In a solar panel's junction box, a bypass diode must be joined to a ribbon tail; when cells are shaded the joint carries 13.2 A, and the diode gives off about 6 W, shared between its two leads, on a panel that may be at 75 °C. From the box's centre and underside, two plastic posts at x = 27 mm, y = ±4.5 mm offer shoulders at 5.5 mm height and 2 mm studs; the tail, 4 mm wide and centred on y = 0, rises at x = 6.5 mm and is folded outward to x = 14.5 mm, and the diode's 5 mm wide lead reaches x = 14 mm, centred 6.5 mm to one side or the other, both with undersides at 6.3 mm. The box's floor is at 2 mm, its side walls at y = ±13 mm and its end wall at x = 53 mm; two million are needed a year, and the joints are made from above.

Tail and diode lead need one solder face, and the diode's heat needs a way out. Copper does both; I stamp the part from 0.8 mm strip, which fills the height between the posts' shoulders and the solder level, and tin it for soldering.

The plate starts at x = 9 mm, 2.3 mm clear of the upright tail. The tail laps it by 5.5 mm and the diode lead by 5 mm. Current crosses the 2 mm between them through about 5 x 0.8 = 4 mm², at 3.3 A/mm². The plate is alike on both sides of its centre line, so the diode can sit on either.

From x = 15 to 41 mm both edges are folded down to the box's floor. They add surface and lead heat into the floor, and stay 1.7 mm clear of the side walls.

Two 2.2 mm holes take the studs with 0.1 mm of room all round. They lie 4.2 mm from the bends, so folding doesn't distort them.

CAD program (FreeCAD, mm):

```python
"""Terminal. A plate on which tail and diode are soldered from above, with folded edges that lead heat to the floor."""

import FreeCAD as App
import Part
from FreeCAD import Vector

WALL = 2
POST_X = 27
POST_PITCH = 9
STUD_D = 2
PLAY = 0.2
TERMINAL_T, TERMINAL_R, TERMINAL_Z = 0.8, 0.7, 5.5
PLATE_FROM, PLATE_TO, PLATE_W, FOLD_FROM = 9, 41, 18, 15
POSTS = [Vector(x, y, 0) for x in (-POST_X, POST_X) for y in (-POST_PITCH / 2, POST_PITCH / 2)]

radius = TERMINAL_R + TERMINAL_T / 2
fold = PLATE_W / 2 + TERMINAL_T + radius


def rounded_block(side, top, r):
    """Block from the floor up to top, side wide each way, with its two long upper edges rounded."""
    block = Part.makeBox(PLATE_TO - FOLD_FROM, 2 * side, top - WALL, Vector(FOLD_FROM, -side, WALL))
    edges = [
        e for e in block.Edges
        if abs(e.CenterOfMass.z - top) < 0.01 and abs(abs(e.CenterOfMass.y) - side) < 0.01
    ]
    return block.makeFillet(r, edges)


plate = Part.makeBox(PLATE_TO - PLATE_FROM, PLATE_W, TERMINAL_T, Vector(PLATE_FROM, -PLATE_W / 2, TERMINAL_Z))
outside = rounded_block(fold + TERMINAL_T / 2, TERMINAL_Z + TERMINAL_T, TERMINAL_R + TERMINAL_T)
inside = rounded_block(fold - TERMINAL_T / 2, TERMINAL_Z, TERMINAL_R)
terminal = plate.fuse(outside.cut(inside)).removeSplitter()
for post in POSTS[2:]:
    terminal = terminal.cut(Part.makeCylinder((STUD_D + PLAY) / 2, TERMINAL_Z + 2 * TERMINAL_T, post))

result = terminal
Part.show(result)
```
